When a tracked machine turns, its rollers are pushed sideways along their fixed shafts. A ring at each end of the shaft passes this push to the roller's mounting.

From the shaft's shoulder outward:
- The shaft is 30 mm across beyond the shoulder and 35 mm before it.
- The roller's bronze bush turns with its 46 mm flange 0.3 mm short of the shoulder, and pushes outward with up to 7 kN.
- The mounting's flat floor lies at 25.5 mm, round a hole whose edge is bevelled to 32 mm.
- The roller's bore, 47 mm wide, turns round the first 2.5 mm.
- A face seal of 38 mm bore, half of it turning, fills the space from 5 to 23 mm.
- All of it runs in oil, at up to 100 rpm, from -20 to 50 °C.

Each machine has 24, so 2,400 are made a year.

The push has to get past a seal that leaves only a 38 mm hole, yet the bush wants a broad face to rub on. So the ring has two diameters. A 46 mm flange, 3 mm thick, meets the bush, and a 36 mm sleeve carries the push through the seal with 1 mm to spare all round.

The flange matches the bush's and clears the roller's bore by 0.5 mm. With the bush's edge taken off, about 610 mm² rub, so 7 kN makes 11 MPa. The sleeve's end bears on the floor with some 33 MPa.

C45 is hard enough against bronze in oil. The ring is turned and bored from tube, which saves drilling out a 30 mm core. It is 25.5 mm long and fills the space from shoulder to floor. The bore is 30.2 mm, so it slides on by hand, with 0.5 mm chamfers at both ends.

The part in build123d (millimetres):

```python
"""Thrust ring."""

from build123d import *

JOURNAL_HALF = 62.5
STUB_D = 30
THRUST_D = 46
THRUST_T = 3
FACE_SEAL_BORE = 38
POCKET_L = 11
COLLAR_U = 77
BASE = (Align.CENTER, Align.CENTER, Align.MIN)


def circles_at(part, radius, *heights):
    return [e for e in part.edges().filter_by(GeomType.CIRCLE) if abs(e.radius - radius) < 0.05 and any(abs(e.arc_center.Z - z) < 0.01 for z in heights)]


grow = 0

length, bore = COLLAR_U + POCKET_L - JOURNAL_HALF, STUB_D / 2 + grow + 0.1
with BuildPart() as thrust:
    Cylinder(THRUST_D / 2 + grow, THRUST_T, align=BASE)
    Cylinder(FACE_SEAL_BORE / 2 + grow - 1, length, align=BASE)
    Hole(bore)
    chamfer(circles_at(thrust, bore, 0, length), 0.5)

result = thrust.part
```
